Inside the loop of each track of a ground robot, outboard of the wheels, one flat frame has to carry the outer ends of two wheel axles. It holds two 6204 bearings, 47 mm across and 14 wide, with centres 358.4 mm apart, and must keep them from moving outward. Two plates behind it, 141 and 251 mm from the front bearing, each hold it with M6 screws 31 mm above and below the line of centres. A thin sheet facing is screwed to its outer face with M3 screws round the rim. A hard landing puts 600 N upward on the front bearing, and the track pulls the bearings together with about 250 N. Two a year, used outdoors.

Upward load ahead of the front plate bends the frame in its own plane, so height counts for more than thickness. I choose a round-ended bar, 76 mm high, from 10 mm 6061. Eight triangular windows leave 14 mm chords along the edges and diagonal webs about 9 mm wide.

At the front pair of M6 holes the moment is 600 N × 141 mm = 85 N m. Counting only the chords, less the 6.6 mm holes, that gives about 22 MPa.

The outline is laser-cut, but a laser edge is no bearing seat. Both seats are therefore bored to 47 M7 from the inner face, 8.5 mm deep, and end at a 1.5 mm lip that stops the outer rings. The bearings stand 5.5 mm proud inboard, where there's room. Twenty tapped M3 holes round the rim take the facing.

CAD program (FreeCAD, mm):

```python
"""Truss. Both bearing seats are bored from the face that lies on the spacer plates, and end at a lip."""

import math
import FreeCAD as App
import Part
from FreeCAD import Vector

SIDES = (-1, 1)
CLEAR = {3: 3.4, 4: 4.5, 5: 5.5, 6: 6.6}  # ISO 273 clearance holes
LEAD_IN = 0.5
WHEEL_R, IDLER_R, CENTRES = 110, 70, 356
BELT_T = 8
CLEAT_H = 12
AXLE_Z, IDLER_Z = WHEEL_R + BELT_T + CLEAT_H, IDLER_R + BELT_T + CLEAT_H
TILT = math.degrees(math.asin((WHEEL_R - IDLER_R) / CENTRES))
IDLER_X = CENTRES * math.cos(math.radians(TILT))
AXLES = [(0, AXLE_Z), (IDLER_X, IDLER_Z)]
THROW, THROW_AT = 6, 240
TRUSS_H = 76
TRUSS_T = 10
TRUSS_LIP_T = 1.5
RIM_SCREW_R, RIM_SCREW_PITCH, WINDOW_R = 31, 42, 1.5
CROSS_AT, CROSS_SIDE, CROSS_TIP, CHORD_IN, CHORD_TIP, CHORD_HALF = 107, (35, 174), 13, 24, 5, 54
SPACER_AT = (141, 251)
BEARING_D = 47
SHOULDER_D = 41.4
BEARING_SEAT_D = BEARING_D - 0.01


def polar(radius, angle, x=0.0, y=0.0):
    return x + radius * math.cos(math.radians(angle)), y + radius * math.sin(math.radians(angle))


CRANK = polar(-THROW, THROW_AT, IDLER_X, IDLER_Z)  # the rear bearing's centre
TRUSS_L = math.dist(AXLES[0], CRANK)
TRUSS_BORES = [(0, 0), (TRUSS_L, 0)]
SPACER_BOLTS = [(along, way * RIM_SCREW_R) for along in SPACER_AT for way in (-1, 1)]
RIM_STATIONS = [k * RIM_SCREW_PITCH for k in range(4)] + [TRUSS_L - k * RIM_SCREW_PITCH for k in range(4, -1, -1)]
RIM_SCREWS = [(-RIM_SCREW_R, 0), *((s, RIM_SCREW_R) for s in RIM_STATIONS), (TRUSS_L + RIM_SCREW_R, 0), *((s, -RIM_SCREW_R) for s in RIM_STATIONS[::-1])]


def mouths(part, d):
    """The edges of a piece's bores of one diameter, from the lowest up."""
    edges = [e for e in part.Edges if isinstance(e.Curve, Part.Circle) and abs(e.Curve.Radius - d / 2) < 0.01]
    return sorted(edges, key=lambda e: e.CenterOfMass.z)


def window(*corners):
    """A three-cornered window with rounded corners, as thick as the truss."""
    points = [Vector(x, y, 0) for x, y in corners]
    prism = Part.Face(Part.makePolygon(points + points[:1])).extrude(Vector(0, 0, TRUSS_T))
    return prism.makeFillet(WINDOW_R, [e for e in prism.Edges if e.BoundBox.ZLength > TRUSS_T / 2])


def truss_outline(bore):
    """A round-ended bar with two crosses of webs."""
    windows = []
    for way in SIDES:
        windows.append(window((CROSS_AT - CHORD_HALF, way * CHORD_IN), (CROSS_AT + CHORD_HALF, way * CHORD_IN), (CROSS_AT, way * CHORD_TIP)))
    for way, base in zip(SIDES, CROSS_SIDE):
        half = (abs(base - CROSS_AT) - CROSS_TIP) * (CHORD_IN - CHORD_TIP) / CHORD_HALF
        windows.append(window((base, -half), (base, half), (CROSS_AT + way * CROSS_TIP, 0)))
    windows += [w.mirror(Vector(TRUSS_L / 2, 0, 0), Vector(1, 0, 0)) for w in windows]

    r = TRUSS_H / 2
    outline = Part.Wire([
        Part.LineSegment(Vector(0, -r, 0), Vector(TRUSS_L, -r, 0)).toShape(),
        Part.Arc(Vector(TRUSS_L, -r, 0), Vector(TRUSS_L + r, 0, 0), Vector(TRUSS_L, r, 0)).toShape(),
        Part.LineSegment(Vector(TRUSS_L, r, 0), Vector(0, r, 0)).toShape(),
        Part.Arc(Vector(0, r, 0), Vector(-r, 0, 0), Vector(0, -r, 0)).toShape(),
    ])
    bar = Part.Face(outline).extrude(Vector(0, 0, TRUSS_T))
    bores = [Part.makeCylinder(bore / 2, TRUSS_T + 2, Vector(x, y, -1)) for x, y in TRUSS_BORES]
    return bar.cut(windows + bores)


truss = truss_outline(SHOULDER_D)
truss = truss.cut([Part.makeCylinder(BEARING_SEAT_D / 2, TRUSS_T - TRUSS_LIP_T, Vector(x, y, 0)) for x, y in TRUSS_BORES])
truss = truss.makeChamfer(LEAD_IN, mouths(truss, BEARING_SEAT_D)[:len(TRUSS_BORES)])
holes = [Part.makeCylinder(CLEAR[6] / 2, TRUSS_T + 2, Vector(x, y, -1)) for x, y in SPACER_BOLTS]
holes += [Part.makeCylinder(1.5, TRUSS_T + 2, Vector(x, y, -1)) for x, y in RIM_SCREWS]
truss = truss.cut(holes)

result = truss
Part.show(result)
```
